We need the fixed foot of a floor-standing robot arm, 300 a year. Datum: the vertical turning axis at floor level, x to the rear.

- Floor plate: M12 anchors at (±182, ±139) and (±139, ±182), 10 mm dowels at (160, 160) and (−160, −160).
- Drive plate: rim Ø353.7, seated 246 high, eight M10 on Ø326 at ±30, ±70, ±110 and ±150°, two 8 mm dowels on the same circle at 50 and 230°.
- From it hangs a motor, 130 square, centred at x = −99, down to 12 mm above the floor. It must come out downward.
- The turret, Ø370, turns from 266 up. At zero, a 6 mm gauge pin lies in a notch in each, at x = 0 on the battery panel's side.
- A 20 mm stop pin stands at x = 203. The turret's lug hits it sideways, 279 high, with up to 17 kN.
- Connector lid, 212 × 224, at x = 299, centred 137 high.
- Behind the lid, two M5 earth screws on faces at x = 280, 58 high: at y = −10 for the power socket, at y = 64 for the encoder cables' screens.
- Battery panel, 100 × 132, centred at x = 232, 137 high, seated at y = 119.
- Grease drain pipe, Ø13, from the drive plate out through the drum's wall in a rubber grommet, at x = 0, 214 high, on the battery panel's side.
- Bottom plate, Ø360 and 2 thick, seated 7 high from below, six M5 on Ø346.

In normal running, the tilting moment at the drive plate reaches 1.8 kN m. Indoors, dust and coolant.

The part is a drum with a box behind it, has to be stiff, and does not move, so weight costs no motor torque. Cast iron in sand suits that at 300 a year. It is cast on its side, parted through the middle, with one core for drum and box.

- The drum is Ø370 with 6 mm walls. Bosses inside carry the drive plate in a Ø354 bore.
- The foot is 430 mm square and about 20 mm thick. Its underside is relieved 4 mm across the middle of each side, so it stands on its corners, by the anchors.
- The stop load decides the rear. The pin is pressed 48 mm deep into a boss, and above that a 24 mm wide well lets it bend. A 10 mm rib ties the boss across the box, and the drum's wall runs on between drum and box, with an arched opening for cables.
- The opening underneath is Ø330, widened at the front for the motor.
- Only seats, faces, recesses and holes are machined.

CAD program (CadQuery, mm):

```python
"""Base."""

import math
import cadquery as cq


def polar(radius, angle):
    return radius * math.cos(math.radians(angle)), radius * math.sin(math.radians(angle))


def ring(pcd, count, start=0):
    return [polar(pcd / 2, start + 360 * k / count) for k in range(count)]


def corners(a, b, centre=(0, 0)):
    return [(centre[0] + i * a, centre[1] + j * b) for i, j in ((1, 1), (-1, 1), (-1, -1), (1, -1))]


DRAFT = 1  # sand castings
BLEND, EDGE = 6, 3  # radii at the roots and on the edges of the castings
STOCK = 3
LEAD_IN = 0.5
PITCH = {3: 0.5, 4: 0.7, 5: 0.8, 6: 1, 8: 1.25, 10: 1.5, 12: 1.75}  # ISO 261
DRILL_POINT = 140
THIN = 2
PLATE = 5
FOAM_BED = 2
GASKET_WIDTH = 6
GASKET_PLAY = 0.5
SPRING_WASHER, TERMINAL = (5.1, 9.2, 1.2), 1  # DIN 127 M5 on the ring terminal of each earth point
ZERO_PIN, ZERO_DEPTH = 6, 10  # with an axis at zero, a gauge pin lies in two notches, one each side of its seam
GROMMET_HOLE = 24
RV1_SEAT = 260  # level of the seat of the hollow cycloidal reducer, RV-50C size
FOOT, FOOT_TOP, FOOT_CORNER = 430, 20, 55
ANCHORS, ANCHOR_HOLE, ANCHOR_SPOT, ANCHOR_SEAT = corners(182, 139) + corners(139, 182), 14, 26, 19
FOOT_RELIEF, RELIEF_SLOPE = (140, 4), 30  # width, depth; angle of its flanks
FOOT_PINS, FOOT_PIN = corners(160, 160)[::2], (10, 12)  # blind holes underneath for the dowels of the floor plate: diameter, depth
DRUM, DRUM_TOP, IRON_WALL = 370, 264, 6
BOX_END, BOX_HALF, BOX_LOW, BOX_HIGH = 299, 112, 19, 255
BOX_MID, BOX_BLEND = (BOX_LOW + BOX_HIGH) / 2, 60
BOX_WINDOW = (85, 91)
WINDOW_CORNER = 7
BOX_RIM = 13
BOX_ARCH = (82, 50)  # opening in the drum's wall between drum and box: half side, corner
PANEL_AT, PANEL_WINDOW, PANEL_HALF = (232, BOX_MID), (34, 50), (50, 66)  # battery panel
PANEL_FACE = BOX_HALF + 7
BOTTOM_OPENING, BOTTOM_RECESS, BOTTOM_SEAT = 330, 362, 7
MOTOR_HATCH = (68, 68)  # widens the opening, so that the J1 motor drops out
DECK = 354
DECK_SEAT = 246
DECK_PCD = 326
DECK_BOSS = 26
DECK_ANGLES = [side * angle for side in (1, -1) for angle in (30, 70, 110, 150)]
STOP_AT = (203, 0)
STOP_PIN = 20
STOP_FOOT, STOP_ROOT, STOP_SEAT, STOP_TOP = 182, 230, 259, 294
STOP_WELL, STOP_SWAY, STOP_BOSS, STOP_RIB = 24, 18, 44, (10, 205)  # the well in which it bends; thickness and lower edge of the rib across the box
EARTH_POINTS, EARTH_FACE, EARTH_SPOT = [(-10, 58), (64, 58)], 280, 20  # for the power socket and for the screens
MODULE = 2
PINION_TEETH = 21
CENTRE_TEETH = 78
J1_MOTOR_AT = (-MODULE * (PINION_TEETH + CENTRE_TEETH) / 2, 0)
DRAIN_AT = (0, 214)


class Screws:
    """A pattern of screws. The threads start at a face and run inward: 1 along its normal, -1 against it."""

    def __init__(self, d, length, grip, face, inward, spots):
        self.d = d
        self.length = length
        self.grip = grip
        self.face = face
        self.inward = inward
        self.spots = spots

    @property
    def pitch(self):
        return PITCH[self.d]

    @property
    def thread(self):
        return math.ceil(self.length - self.grip + 1.5 * self.pitch)

    @property
    def drilled(self):
        return self.thread + 2 * self.pitch


BOTTOM_SCREWS = Screws(5, 10, THIN, cq.Workplane("XY", origin=(0, 0, BOTTOM_SEAT)), 1, ring(346, 6, 30))
DECK_SCREWS = Screws(10, 30, RV1_SEAT - DECK_SEAT, cq.Workplane("XY", origin=(0, 0, DECK_SEAT)), -1, [polar(DECK_PCD / 2, angle) for angle in DECK_ANGLES])
LID_SCREWS = Screws(
    5, 12, PLATE, cq.Workplane("YZ", origin=(BOX_END, 0, 0)), -1,
    corners(97, 103, (0, BOX_MID)) + [(97, BOX_MID), (0, BOX_MID + 103), (-97, BOX_MID), (0, BOX_MID - 103)],
)
PANEL_SCREWS = Screws(5, 12, PLATE, cq.Workplane("XZ", origin=(0, PANEL_FACE, 0)), 1, corners(42, 58, PANEL_AT))
EARTH_SCREW = Screws(5, 10, TERMINAL + SPRING_WASHER[2], cq.Workplane("YZ", origin=(EARTH_FACE, 0, 0)), -1, EARTH_POINTS)
DECK_DOWEL, DECK_DOWELS = (8, 20), ring(DECK_PCD, 2, 50)  # diameter, length; half of each stands out of its face
DECK_SEATS = DECK_SCREWS.spots + DECK_DOWELS


def outline(points):
    """A polygon; a third number rounds that corner."""
    face = cq.Face.makeFromWires(cq.Wire.makePolygon([cq.Vector(p[0], p[1], 0) for p in points], close=True))
    for x, y, radius in (p for p in points if len(p) > 2):
        corner = min(face.Vertices(), key=lambda v: math.dist(v.toTuple()[:2], (x, y)))
        face = face.fillet2D(radius, [corner])
    return cq.Sketch().face(face.outerWire())


def pad(half, corner):
    return cq.Sketch().rect(2 * half[0], 2 * half[1]).vertices().fillet(corner)


def window(half, wider=0):
    """A window of the rear box, or the outline that lies so much wider round it."""
    return pad((half[0] + wider, half[1] + wider), WINDOW_CORNER + wider)


def flared(half, root, radius):
    """The section of a wall that stands on a floor, with a blend at each side."""
    side = [(half + 1.5 * radius, root - 2), (half + 1.5 * radius, root - 0.5), (half, root, radius), (half - 0.5, root + 2 * radius)]
    return outline(side + [(-a, *rest) for a, *rest in side[::-1]])


def turned(section):
    """Revolves a section of (radius, level) about Z."""
    return cq.Workplane("XZ").placeSketch(outline(section)).revolve(360, (0, 0, 0), (0, 1, 0))


def holes(section, face, spots):
    tool = turned(section).val()
    return face.pushPoints(spots).eachpoint(lambda place: tool.moved(place), True)


def drill_point(d):
    return d / 2 / math.tan(math.radians(DRILL_POINT / 2))


def tapped(screws):
    """The blind threads for a pattern of screws."""
    r, core, way = screws.d / 2, (screws.d - screws.pitch) / 2, screws.inward
    section = [
        (0, 0),
        (r, 0),
        (r, way * screws.thread),
        (core, way * screws.thread),
        (core, way * screws.drilled),
        (0, way * (screws.drilled + drill_point(2 * core))),
    ]
    return holes(section, screws.face, screws.spots)


def reamed(d, mouth, floor, spots):
    r, depth = (d - 0.2) / 2, floor - mouth
    on = math.copysign(1, depth)
    section = [(0, 0), (d / 2, 0), (d / 2, depth), (r, depth), (r, depth + on), (0, depth + on * (1 + drill_point(2 * r)))]
    return holes(section, cq.Workplane("XY", origin=(0, 0, mouth)), spots)


def stop_well(width, start, end):
    return cq.Workplane("XY", origin=(*STOP_AT, start)).slot2D(2 * STOP_SWAY + width, width, 90).extrude(end - start)


def base_outside():
    """The outside of the casting, parted on y = 0."""
    rise = math.tan(math.radians(DRAFT))
    half, r = FOOT / 2, DRUM / 2
    foot = (
        cq.Workplane("XY")
        .placeSketch(outline([(half + 2, 0), (half - 2, half, FOOT_CORNER), (2 - half, half, FOOT_CORNER), (-half - 2, 0)]))
        .extrude(30)
        .intersect(
            cq.Workplane("YZ", origin=(-FOOT, 0, 0))
            .polyline([(-half - 1, -8), (half + 1, -8), (half + 1, FOOT_TOP), (0, FOOT_TOP + half * rise), (-half - 1, FOOT_TOP)])
            .close()
            .extrude(2 * FOOT)
        )
        .faces(">Z")
        .edges("not <Y")
        .fillet(EDGE)
    )
    drum = turned([(0, 0), (r + 14, 0), (r + 14, FOOT_TOP - 2), (r, FOOT_TOP + 5, 14), (r, DRUM_TOP), (0, DRUM_TOP)])
    crown = BOX_HALF * rise
    box = (
        cq.Workplane("YZ", origin=(100, 0, 0))
        .placeSketch(outline([(0, BOX_LOW - crown), (BOX_HALF, BOX_LOW, 6), (BOX_HALF, BOX_HIGH, 6), (0, BOX_HIGH + crown), (-BOX_HALF, BOX_HIGH, 6), (-BOX_HALF, BOX_LOW, 6)]))
        .extrude(BOX_END - 100)
    )
    side = [polar(r - 1, 52), (math.sqrt(r**2 - BOX_HALF**2) + 4, BOX_HALF, BOX_BLEND), (r + 5, BOX_HALF - 1)]
    drum_blend = (  # blends into the drum
        cq.Workplane("XY", origin=(0, 0, 10))
        .placeSketch(outline(side + [(x, -y, *rest) for x, y, *rest in side[::-1]]))
        .extrude(BOX_HIGH - 15)
    )
    edge = half - EDGE
    foot_blend = (  # and into the foot
        cq.Workplane("YZ", origin=(100, 0, 0))
        .placeSketch(flared(BOX_HALF, FOOT_TOP + 1.5, 2 * BLEND))
        .extrude(half - 100)
        .intersect(
            cq.Workplane("XY")
            .polyline([(0, -half), (edge - half * rise, -half), (edge, 0), (edge - half * rise, half), (0, half)])
            .close()
            .extrude(BOX_MID)
        )
    )
    x0, x1, z0, z1 = r - 5, STOP_AT[0] + STOP_BOSS / 2, BOX_HIGH - 4, STOP_SEAT
    stop_boss = (
        cq.Workplane("XZ", origin=((x0 + x1) / 2, 0, (z0 + z1) / 2))
        .rect(x1 - x0, z1 - z0)
        .extrude(STOP_SWAY + STOP_BOSS / 2, taper=DRAFT)
        .mirror("XZ", union=True)
    )
    panel = (
        cq.Workplane("ZX", origin=(PANEL_AT[0], BOX_HALF - 1, PANEL_AT[1]))
        .placeSketch(pad((PANEL_HALF[1] + 2, PANEL_HALF[0] + 2), 8))
        .extrude(PANEL_FACE - BOX_HALF + 1, taper=5)
    )
    return (
        foot.mirror("XZ", union=True)
        .union(drum)
        .union(box)
        .union(drum_blend)
        .union(foot_blend)
        .union(stop_boss)
        .union(panel)
    )


def base_core():
    room, ledge = DRUM / 2 - IRON_WALL, DECK / 2 - STOCK - 0.5
    core = (
        cq.Workplane("YZ", origin=(120, 0, BOX_MID))
        .placeSketch(pad((BOX_HALF - IRON_WALL, BOX_HIGH - BOX_MID - IRON_WALL + 1), 6))
        .extrude(BOX_END - BOX_RIM - 120)
    )
    # the drum's wall runs on across the box, and braces it against the stop pin's load
    core = core.cut(cq.Workplane("XY").circle(DRUM / 2 + 1).extrude(DRUM_TOP))
    core = core.union(
        cq.Workplane("YZ", origin=(120, 0, BOX_MID))
        .placeSketch(pad((BOX_ARCH[0], BOX_ARCH[0]), BOX_ARCH[1]))
        .extrude(DRUM / 2 + IRON_WALL - 120)
    )
    core = core.union(
        turned([
            (0, -10),
            (BOTTOM_OPENING / 2, -10),
            (BOTTOM_OPENING / 2, FOOT_TOP + 1),
            (room, FOOT_TOP + 3, 6),
            (room, DECK_SEAT - 18),
            (ledge, DECK_SEAT - 8),
            (ledge, DRUM_TOP + 10),
            (0, DRUM_TOP + 10),
        ])
    )
    core = core.union(
        cq.Workplane("YZ", origin=(BOX_END - BOX_RIM, 0, BOX_MID)).placeSketch(window(BOX_WINDOW)).extrude(BOX_RIM + 10)
    )
    core = core.union(
        cq.Workplane("XZ", origin=(PANEL_AT[0], 0, PANEL_AT[1])).placeSketch(window(PANEL_WINDOW)).extrude(-PANEL_FACE - 10)
    )
    core = core.union(
        cq.Workplane("XY", origin=(*J1_MOTOR_AT, -9))
        .rect(2 * MOTOR_HATCH[0], 2 * MOTOR_HATCH[1])
        .extrude(FOOT_TOP + 19)
        .edges("|Z")
        .chamfer(14)
    )
    for x, y in DECK_SEATS:
        core = core.cut(
            cq.Workplane("XY", origin=(1.075 * x, 1.075 * y, DECK_SEAT - 26))
            .slot2D(0.15 * DECK_PCD / 2 + DECK_BOSS, DECK_BOSS, math.degrees(math.atan2(y, x)))
            .extrude(26 + STOCK)
        )
    core = core.cut(cq.Workplane("XY", origin=(*STOP_AT, STOP_FOOT - 10)).circle(STOP_BOSS / 2).extrude(STOP_SEAT - STOP_FOOT + 10))
    core = core.cut(stop_well(STOP_WELL + 2 * IRON_WALL, STOP_ROOT - IRON_WALL, STOP_SEAT))
    core = core.cut(cq.Workplane("XY", origin=(*STOP_AT, STOP_RIB[1])).rect(STOP_RIB[0], 2 * BOX_HALF).extrude(STOP_SEAT - STOP_RIB[1]))
    for y, z in EARTH_POINTS:
        core = core.cut(
            cq.Workplane("YZ", origin=(EARTH_FACE - 18, y, (z + BOX_LOW) / 2))
            .slot2D(z - BOX_LOW + 18, 18, 90)
            .extrude(18 + STOCK + 3)
        )
    return core


base = base_outside().cut(base_core())
half, ramp = FOOT_RELIEF[0] / 2, FOOT_RELIEF[1] / math.tan(math.radians(RELIEF_SLOPE))
for plane, origin in (("YZ", (-FOOT, 0, 0)), ("XZ", (0, FOOT, 0))):
    base = base.cut(
        cq.Workplane(plane, origin=origin)
        .polyline([(half + ramp, 0), (half, FOOT_RELIEF[1]), (-half, FOOT_RELIEF[1]), (-half - ramp, 0)])
        .close()
        .extrude(2 * FOOT)
    )
base = base.cut(cq.Workplane("XY").circle(BOTTOM_RECESS / 2).extrude(BOTTOM_SEAT))

# a fitted bore with its lead-in
base = base.cut(turned([(0, DRUM_TOP), (DECK / 2 + LEAD_IN, DRUM_TOP), (DECK / 2, DRUM_TOP - LEAD_IN), (DECK / 2, DECK_SEAT), (0, DECK_SEAT)]))
base = base.cut(stop_well(STOP_WELL, STOP_ROOT, STOP_TOP))
base = base.cut(reamed(STOP_PIN, STOP_ROOT, STOP_FOOT, [STOP_AT]))
base = base.cut(reamed(FOOT_PIN[0], 0, FOOT_PIN[1], FOOT_PINS))
base = base.cut(reamed(DECK_DOWEL[0], DECK_SEAT, DECK_SEAT - DECK_DOWEL[1] / 2 - 1, DECK_DOWELS))
base = base.cut(cq.Workplane("XY", origin=(0, DRUM / 2, DRUM_TOP - ZERO_DEPTH)).circle(ZERO_PIN / 2).extrude(ZERO_DEPTH))
base = base.cut(cq.Workplane("XZ", origin=(DRAIN_AT[0], DECK / 2, DRAIN_AT[1])).circle(GROMMET_HOLE / 2).extrude(DECK / 2 - DRUM))
base = base.cut(cq.Workplane("YZ", origin=(-FOOT / 2, 0, 0)).rect(2 * FOOT, 2 * FOOT).extrude(-10))

# rebates for the gaskets
base = base.cut(
    cq.Workplane("YZ", origin=(BOX_END - FOAM_BED, 0, BOX_MID))
    .placeSketch(window(BOX_WINDOW, GASKET_WIDTH + GASKET_PLAY))
    .extrude(FOAM_BED)
)
base = base.cut(
    cq.Workplane("XZ", origin=(PANEL_AT[0], PANEL_FACE, PANEL_AT[1]))
    .placeSketch(window(PANEL_WINDOW, GASKET_WIDTH + GASKET_PLAY))
    .extrude(FOAM_BED)
)
base = base.cut(cq.Workplane("XY").pushPoints(ANCHORS).circle(ANCHOR_HOLE / 2).extrude(ANCHOR_SEAT))
base = base.cut(cq.Workplane("XY", origin=(0, 0, ANCHOR_SEAT)).pushPoints(ANCHORS).circle(ANCHOR_SPOT / 2).extrude(10))
base = base.cut(cq.Workplane("YZ", origin=(EARTH_FACE, 0, 0)).pushPoints(EARTH_POINTS).circle(EARTH_SPOT / 2).extrude(BOX_END - EARTH_FACE))
for screws in (BOTTOM_SCREWS, DECK_SCREWS, LID_SCREWS, PANEL_SCREWS, EARTH_SCREW):
    base = base.cut(tapped(screws))

result = base
```
